This is the rotating output of a compact twist joint, used five times in each reception robot, so 500 a year. Datum is the face of the servo's horn, with z towards the limb.

The horn is 21 mm across, with four M3 threads on a 14 mm circle and two 3 mm locating holes at ±7. A 25 × 37 × 7 ball bearing sits in the housing from z = 24 to 31, and a plain bush of 25 mm bore from −2 to 2. The limb bolts on at z = 41 with four M3 screws on a 27 mm circle.

A 4.5 mm lead with a 5 × 9 plug comes in sideways between z = 7 and 22, and leaves along the axis. A 4 × 14 steel stop pin must stand 7 out of the side at z = 4.5.

The worst load is 150 N across the limb, 278 mm beyond the bearing's centre, or the same force as a straight pull. The servo slips at 4.2 N m.

The lead needs a hollow part and the bearings need round seats, so it is turned from 6061-T6 bar in two chuckings, and the cross holes are drilled in a jig.

The foot reaches 2 mm down around the horn. That puts the bush 27.5 mm from the ball bearing, and the servo is spared the bending. The foot is 24.88 mm, to run in the bush; the bearing's seat is 25.01 mm, for a light press.

A 20 mm bore passes the lead. It ends at a web 8 mm thick, which takes the horn's screws and two pressed locating pins, and has room for the stop pin's cross hole. The plug enters by a 13 mm window at z = 15.

A 34 mm flange carries the limb. Against a pull, a circlip sits in a groove of 23.9 mm behind the bearing. The groove is the weakest full ring: 150 N × 278 mm × 24 / 27.5 = 36 N m, or 53 MPa, against a yield of about 275.

The model, in FreeCAD:

```python
"""Spindle. Its foot reaches down round the horn, so that the bearings stand far apart."""

import math
import FreeCAD as App
import Part
from FreeCAD import Vector

HORN_D = 21
HORN_PCD = 14
HORN_DOWEL = (3, 8)
CLOSE = 3.2
FLANGE_D = 34
FLANGE_PCD = 27
SHAFT_BORE = 20
SPINDLE_WEB = 8
SPINDLE_WINDOW_D = 13
TWIST_BEARING = (25, 37, 7)
FOOT_BUSH = (25, 32, 4)
FOOT_PLAY = 0.12
TIGHT = 0.02
TWIST_FOOT = -2
TWIST_FACE = 31
SPINDLE_L = 41
STOP_PIN = (4, 14)
STOP_OUT = 7
TWIST_STOP_Z = 4.5
PITCH = {3: 0.5, 4: 0.7, 5: 0.8, 6: 1, 8: 1.25}


def to_axis(line):
    """The half section of a solid of revolution whose outside is this line."""
    return [(0, line[0][1]), *line, (0, line[-1][1])]


def turn(section):
    """Revolves a half section (radius, height) about z."""
    points = [Vector(r, 0, z) for r, z in section]
    face = Part.Face(Part.makePolygon(points + points[:1]))
    return face.revolve(Vector(0, 0, 0), Vector(0, 0, 1), 360)


def facing(point, normal=(0, 0, 1)):
    """A seat: the place where a hole enters a face, with z pointing out of it."""
    return App.Placement(Vector(*point), App.Rotation(Vector(0, 0, 1), Vector(*normal)))


def seats(spots, z=0):
    return [facing((x, y, z)) for x, y in spots]


def square(pcd):
    """Four places on a bolt circle, at 45 degrees to the axes."""
    return [(pcd / 2 * math.cos(math.radians(a)), pcd / 2 * math.sin(math.radians(a))) for a in (45, 135, 225, 315)]


def holes(body, places, d, depth, above=0):
    for at in places:
        peg = Part.makeCylinder(d / 2, depth + above, Vector(0, 0, -depth))
        body = body.cut(peg.transformed(at.toMatrix()))
    return body


def tapped(body, places, d, depth):
    """Blind threads; the tap drill runs three pitches deeper."""
    body = holes(body, places, d, depth)
    return holes(body, places, d - PITCH[d], depth + 3 * PITCH[d])


ORIGIN = facing((0, 0, 0))
HORN_PINS = [(0, -HORN_PCD / 2), (0, HORN_PCD / 2)]
FOOT_R = (FOOT_BUSH[0] - FOOT_PLAY) / 2
SPINDLE = [(FOOT_R - 0.5, TWIST_FOOT), (FOOT_R, TWIST_FOOT + 0.5), (FOOT_R, 21), (12.505, 22), (12.505, TWIST_FACE), (14, TWIST_FACE), (14, TWIST_FACE + 1), (FLANGE_D / 2, TWIST_FACE + 1),
           (FLANGE_D / 2, SPINDLE_L - 0.5), (FLANGE_D / 2 - 0.5, SPINDLE_L)]
SPINDLE_GROOVE = (23.9, TWIST_FACE - TWIST_BEARING[2] - 1.3, 1.3)  # for DIN 471 25
FLANGE_TAP = 6
SPINDLE_WINDOW = 15
HORN_RECESS = HORN_D + 0.2
SPINDLE_SEAT, TWIST_STOP_SEAT = (facing((TWIST_BEARING[0] / 2, 0, z), (1, 0, 0)) for z in (SPINDLE_WINDOW, TWIST_STOP_Z))


def hollow_shaft(line, groove, web):
    """Dowelled and screwed to a servo's horn through its bore; the cable enters by a window."""
    length, (d, z, wide) = line[-1][1], groove
    shaft = turn(to_axis(line))
    shaft = shaft.cut(turn([(d / 2, z), (FLANGE_D, z), (FLANGE_D, z + wide), (d / 2, z + wide)]))
    shaft = holes(shaft, [facing((0, 0, length))], SHAFT_BORE, length - web)
    shaft = holes(shaft, seats(square(HORN_PCD), web), CLOSE, web)
    shaft = holes(shaft, seats(HORN_PINS, web), HORN_DOWEL[0] - TIGHT, web)
    return tapped(shaft, seats(square(FLANGE_PCD), length), 3, FLANGE_TAP)


spindle = hollow_shaft(SPINDLE, SPINDLE_GROOVE, SPINDLE_WEB)
spindle = holes(spindle, [ORIGIN], HORN_RECESS, -TWIST_FOOT)
spindle = holes(spindle, [SPINDLE_SEAT], SPINDLE_WINDOW_D, 8, 1)
spindle = holes(spindle, [TWIST_STOP_SEAT], STOP_PIN[0] - TIGHT, STOP_PIN[1] - STOP_OUT + 0.5, 1)
spindle = holes(spindle, [TWIST_STOP_SEAT], STOP_PIN[0] - 0.2, STOP_PIN[1] - STOP_OUT + 1.5)

result = spindle.removeSplitter()
Part.show(result)
```
